Wanted: the upper half of a folding propeller's hub, which the blades pivot on. Heights count from the top of the lower half's plate, on the rotor axis.

- The plate is 0.9 mm thick, with 1.6 mm holes 5.1 mm to each side of the axis and seats for screw heads beneath.
- A central post, about 4.1 mm across at its top, rises to 3.5.
- The blades have eyes 5.4 mm across and 3.0 mm thick, with 3.2 mm bores, over the two holes. They must swing freely however tightly the hub is closed.
- A screw with a 2 mm head sits inside the post. The owner must reach it from above with the hub closed.

Each blade pulls outward with about 9 N at full speed, and strikes are common. Four go on each aircraft, 400,000 a year.

The eyes must never be clamped, so the pins set the gap. Both are moulded on the cap, 3 mm across, and stand on the plate 3.2 mm below it. That leaves 0.2 mm over the 3.0 mm eyes, however hard the screws are driven.

A 1.4 mm thread-forming screw comes up through the plate into each pin's 1.1 mm pilot. About 0.95 mm of PA6 remains round the pilot, and the screw ties the pin's free end to the plate, so both ends carry the blade's pull. The pilots stop short of the top, by 0.65 mm at the thinnest, so no screw shows.

The cap itself is 1.2 mm thick. A recess underneath fits the post and centres the cap. A 3.1 mm hole lets the driver through to the middle screw. Shallow panels, 0.15 mm deep, mark the top, and its edge is rounded. Injection moulding needs no slides.

The model, in OpenSCAD:

```openscad
// Hub cap. The top of the lower half's plate, from which the brief counts heights, lies at z = 13.8 here.

$fn = 96;
eps = 0.01;

DRAFT = 0.7;  // degrees
SCREW = 1.4;  // thread-forming pan head screws
PILOT = 1.1;
SHORT_SCREW = 4;
HUB_TOP = 18.2;
HUB_W = 6;
PIVOT_R = 5.1;
CAP_T = 1.2;
CAP_HOLE = 3.1;
HUB_PLATE = [12.9, 13.8];
HUB_POST_D = 4.2;
HUB_SPIGOT = 0.3;  // the post enters the cap
CAP_RIB = 0.7;
CAP_RIM = 0.8;
CAP_PANEL_DEEP = 0.15;
CAP_FILLET = 0.35;
PIN_D = 3;

PIVOTS = [[PIVOT_R, 0], [-PIVOT_R, 0]];
CAP_LOW = HUB_TOP - CAP_T;

// Round boss or hole, d across at z0 and narrowing toward z1; it starts eps before z0
module post(d, z0, z1, draft = DRAFT) {
    h = abs(z1 - z0);
    translate([0, 0, z0])
        mirror([0, 0, z1 < z0 ? 1 : 0])
            translate([0, 0, -eps])
                cylinder(h = h + eps, r1 = d / 2 + tan(draft) * eps, r2 = d / 2 - tan(draft) * h);
}

// Pilot hole for a screw, with a lead-in at z0
module pilot(z0, z1) {
    post(PILOT, z0, z1);
    post(SCREW, z0, z0 + sign(z1 - z0) * 0.2, 40);
}

// Disc with a rounded top edge
module cap_end() {
    r = HUB_W / 2;
    rotate_extrude()
        polygon(concat(
            [[0, 0], [r, 0]],
            [for (a = [0:7.5:90])
                [r - CAP_FILLET + CAP_FILLET * cos(a), CAP_T - CAP_FILLET + CAP_FILLET * sin(a)]],
            [[0, CAP_T]]
        ));
}

module plate() {
    translate([0, 0, CAP_LOW])
        hull()
            for (p = PIVOTS) translate(p) cap_end();
}

// Shallow panels inside a rim, parted by ribs
module panels() {
    translate([0, 0, HUB_TOP - CAP_PANEL_DEEP])
        linear_extrude(height = CAP_PANEL_DEEP + eps)
            difference() {
                hull()
                    for (p = PIVOTS) translate(p) circle(d = HUB_W - 2 * CAP_RIM);
                circle(r = CAP_HOLE / 2 + 0.9);
                square([4 * PIVOT_R, CAP_RIB], center = true);
                for (p = PIVOTS)
                    translate(p) square([CAP_RIB, HUB_W], center = true);
            }
}

difference() {
    union() {
        difference() {
            plate();
            panels();
        }
        for (p = PIVOTS)
            translate(p) post(PIN_D, CAP_LOW, HUB_PLATE[1], 0.5);
    }
    post(HUB_POST_D, CAP_LOW, CAP_LOW + HUB_SPIGOT + 0.03, 0);
    post(CAP_HOLE, CAP_LOW, HUB_TOP + eps, 0);
    for (p = PIVOTS)
        translate(p) pilot(HUB_PLATE[1], HUB_PLATE[0] + SHORT_SCREW + 0.5);
}
```
